The screw of a bench vise pulls against this part, which is fixed inside the tunnel that guides the moving jaw. Lengths are from the centre of a 20 mm hole in the tunnel floor, heights from that floor.

- Floor: 17 mm thick, with the 20 mm hole, a 10 mm hole 54 mm behind it, and an M12 bolt coming up 34 mm behind it, reaching height 20.5.
- Screw: Tr18 x 4, right hand, axis at height 31.5. The thread must be engaged both with the jaws closed, when it starts 26 mm in front, and fully open, when it ends 12 mm behind.
- The moving jaw's channel passes over: 38 mm wide with a round roof at 54.
- Pull: 17.8 kN forwards along the screw. The nut may lean sideways by no more than 0.5 degrees, or the thread binds.
- Greased, with some filings. Quantity: 4,000 a year.

The pull acts 31.5 mm above the floor, so it both pushes the nut forwards and tips it. A 19.9 mm peg, 12 mm long, takes the push: 17,800 / 311 = 57 MPa in shear. Against tipping, the foot is 82 mm long, with the bolt 54 mm behind its front edge. The peg is held about 6 mm below the floor, so the M12 carries 17.8 kN x 37.5 / 54 = 12.4 kN. It has 18 mm of thread in the foot.

A 9.8 mm peg in the rear hole aims the nut. With both pegs' play it can lean about 0.16 degrees.

The barrel is 30 mm across and 32 long, from 20 mm in front of the main hole to 12 behind, so the whole thread is used at both ends of travel. Less the countersinks, about 27 mm bear fully, at some 26 MPa.

Ductile iron takes the shear in the peg and runs well on greased steel. The nut is sand cast, its foot and pegs are milled, and the barrel is bored and threaded.

The part in CadQuery (millimetres):

```python
"""Nut.

Z is the screw's axis and runs backwards from the barrel's front end, 20 mm in front of the main hole's centre.
X points down, and the tunnel floor is at x = 31.5. SLIDE_Z and AXIS_Z are heights from the bench.
"""

from math import radians, tan
import cadquery as cq

DRAFT = 1.2
STOCK = 2
SLIDE_Z = (44, 107)
AXIS_Z = 75.5
CHAMFER = 1
THREAD_D, LEAD, FLANK, ROOT_W, CREST_GAP = 18, 4, 15, 1.45, 0.25  # Tr18 x 4, right hand
NUT_BORE = THREAD_D - LEAD
NUT_ROOT = THREAD_D + 2 * CREST_GAP
NUT_MOUTH = NUT_ROOT + 0.5
NUT_D = 30
NUT_L = 32
NUT_FOOT_L = 82
NUT_FOOT_H = 18
HEEL_H = 8
PEG_AT, PEG_D, PEG_H = 20, 19.9, 12  # the nut's peg takes the spindle's pull into the body
GUIDE_AT, GUIDE_D, GUIDE_H = 74, 9.8, 6  # a second peg aims the nut along the slide
BOLT_AT = 54
BOLT_D = 12
FILLET = 3
PEGS = [(PEG_AT, PEG_D, PEG_H), (GUIDE_AT, GUIDE_D, GUIDE_H)]


def thread_groove(root_d, open_d, first, turns):
    """The turns of a trapezoidal groove round Z, the first of them beginning at z = first on the +x side."""
    mouth = ROOT_W + abs(open_d - root_d) * tan(radians(FLANK))
    path = cq.Workplane(obj=cq.Wire.makeHelix(LEAD, LEAD, root_d / 2))
    turn = (
        cq.Workplane("XZ")
        .polyline([(root_d / 2, -ROOT_W / 2), (open_d / 2, -mouth / 2), (open_d / 2, mouth / 2), (root_d / 2, ROOT_W / 2)])
        .close()
        .sweep(path, isFrenet=True)
    )
    return [turn.translate((0, 0, first + k * LEAD)).val() for k in range(turns)]


sole = AXIS_Z - SLIDE_Z[0]

# The side outline, drawn to both sides of the parting with draft
blank = (
    cq.Workplane("XZ")
    .moveTo(-NUT_D, 0)
    .lineTo(sole + STOCK, 0)
    .lineTo(sole + STOCK, NUT_FOOT_L)
    .lineTo(sole - HEEL_H, NUT_FOOT_L)
    .lineTo(sole - NUT_FOOT_H, BOLT_AT + BOLT_D)
    .lineTo(sole - NUT_FOOT_H, NUT_L + FILLET)
    .tangentArcPoint((-FILLET, -FILLET))
    .lineTo(-NUT_D, NUT_L)
    .close()
    .extrude(NUT_D / 2 + 1, both=True, taper=DRAFT)
)

# The nut round Z, its foot toward +x, faced off at the sole
nut = (
    cq.Workplane("XY", origin=(0, 0, -STOCK))
    .moveTo(0, -NUT_D / 2)
    .lineTo(sole, -NUT_D / 2)
    .lineTo(sole, NUT_D / 2)
    .lineTo(0, NUT_D / 2)
    .threePointArc((-NUT_D / 2, 0), (0, -NUT_D / 2))
    .close()
    .extrude(NUT_FOOT_L + 2 * STOCK)
    .intersect(blank)
)

for at, across, high in PEGS:
    peg = cq.Workplane("YZ", origin=(sole, 0, at)).circle(across / 2).extrude(high).faces(">X").chamfer(CHAMFER)
    nut = nut.union(peg)

bolt_hole = cq.Workplane("YZ", origin=(sole, 0, BOLT_AT)).circle(BOLT_D / 2).extrude(-(NUT_FOOT_H + 1))

# The bore with its two countersunk mouths
lead_in = (NUT_MOUTH - NUT_BORE) / 2
bore = (
    cq.Workplane("XZ")
    .polyline([
        (0, 0),
        (NUT_MOUTH / 2, 0),
        (NUT_BORE / 2, lead_in),
        (NUT_BORE / 2, NUT_L - lead_in),
        (NUT_MOUTH / 2, NUT_L),
        (0, NUT_L),
    ])
    .close()
    .revolve(360, (0, 0, 0), (0, 1, 0))
)
nut = nut.cut(bolt_hole).cut(bore)

groove = thread_groove(NUT_ROOT, NUT_BORE - 0.5, -LEAD, NUT_L // LEAD + 2)
result = cq.Workplane(obj=nut.val().cut(*groove)).clean()
```
